Design the horizontal beam that carries two probe carriers under a vertical ram. Datum: the beam's centre.

- The ram's foot sits on top with M8 screws at ±105 mm along and ±25 mm across.
- Carriers run on size 15 guide rails, 410 mm long, centred at ±925 mm on top and bottom. The seats are 200 mm apart, and the rails take M4 screws at 60 mm pitch.
- Carrier side plates leave 120 mm between them.
- Each carrier weighs about 60 kg, and the middle of its guide blocks moves out to 1,010 mm.
- Cylinder posts, valves and electronics go on top, front and rear with M8 screws. Their places may change during commissioning.

Keep it light, as it is lifted each cycle, and stiff. Spray water. Three a year.

Fittings that may move call for slots instead of drilled holes, and slots point to an extruded aluminium section. For three beams a year it is a length sawn from stock profile.

The 100 x 200 mm section stands upright. Its height gives the rail spacing and its width leaves 10 mm to each carrier side plate. Slots 10 mm wide lie at ±25 mm on top and bottom, and at ±25 and ±75 mm on the sides. Three hollow chambers save weight. With 0.6 kN at 1,010 mm, held at 105 mm, the beam sags less than 0.1 mm.

The rails sit on the solid land between two slots. There the metal is 20 mm thick over the chamber, so M4 threads 12 mm deep don't break through. Each rail gets seven. The length of 2,280 mm carries the rails with 10 mm to spare at the ends. Anodising guards against the spray.

The part in CadQuery (millimetres):

```python
"""Crossbeam. Its centre is the origin; its length lies along z, its width along x, and its top faces +y."""

import cadquery as cq

PITCH = {4: 0.7, 5: 0.8, 6: 1, 8: 1.25, 10: 1.5, 12: 1.75, 16: 2, 24: 3}
GUIDE_PITCH = 60
CROSSBEAM = (100, 200)
CROSSBEAM_L = 2280
SLOT_PITCH, SLOT_LIP, SLOT_DEPTH, VOID, VOID_PITCH = 50, 5, 16, (60, 50), 55  # slot 10
SLIDE_RAIL_L = 410
SLIDE_RAIL_X = 925
BOTH = (-1, 1)


def mirrored(half):
    return half + [(-x, y) for x, y in reversed(half)]


def drilled(body, plane, points, d, depth):
    return body.cut(cq.Workplane(plane).pushPoints(points).circle(d / 2).extrude(-depth))


def tapped(body, plane, points, m, depth):
    """Blind threads; the core hole goes three pitches deeper."""
    body = drilled(body, plane, points, m, depth)
    return drilled(body, plane, points, m - PITCH[m], depth + 3 * PITCH[m])


def rail_holes(length):
    count = int((length - 16) // GUIDE_PITCH)
    return [((k - count / 2) * GUIDE_PITCH, 0) for k in range(count + 1)]


def shifted(points, x=0, y=0):
    return [(a + x, b + y) for a, b in points]


def crossbeam_profile():
    w, h = CROSSBEAM
    body = cq.Workplane("XY").box(w, h, CROSSBEAM_L).edges("|Z").fillet(4)
    slot = (
        cq.Workplane("XY", origin=(0, 0, -CROSSBEAM_L / 2))
        .polyline(mirrored([(5, 1), (5, -SLOT_LIP), (10, -SLOT_LIP), (10, -9), (5, -SLOT_DEPTH)]))
        .close()
        .extrude(CROSSBEAM_L)
        .val()
    )
    for turn, reach, count in ((0, h, 2), (90, w, 4), (180, h, 2), (270, w, 4)):
        slots = (
            cq.Workplane("XY")
            .rarray(SLOT_PITCH, 1, count, 1)
            .eachpoint(lambda loc: slot.moved(loc))
            .translate((0, reach / 2, 0))
            .rotate((0, 0, 0), (0, 0, 1), turn)
        )
        body = body.cut(slots)
    voids = (
        cq.Workplane("XY")
        .rarray(1, VOID_PITCH, 1, 3)
        .box(*VOID, CROSSBEAM_L)
        .edges("|Z")
        .fillet(5)
    )
    return body.cut(voids)


beam = crossbeam_profile()
for k in BOTH:
    holes = [point for x in BOTH for point in shifted(rail_holes(SLIDE_RAIL_L), x * SLIDE_RAIL_X)]
    face = cq.Plane(origin=(0, k * CROSSBEAM[1] / 2, 0), xDir=(0, 0, 1), normal=(0, k, 0))
    beam = tapped(beam, face, holes, 4, 12)

result = beam
```
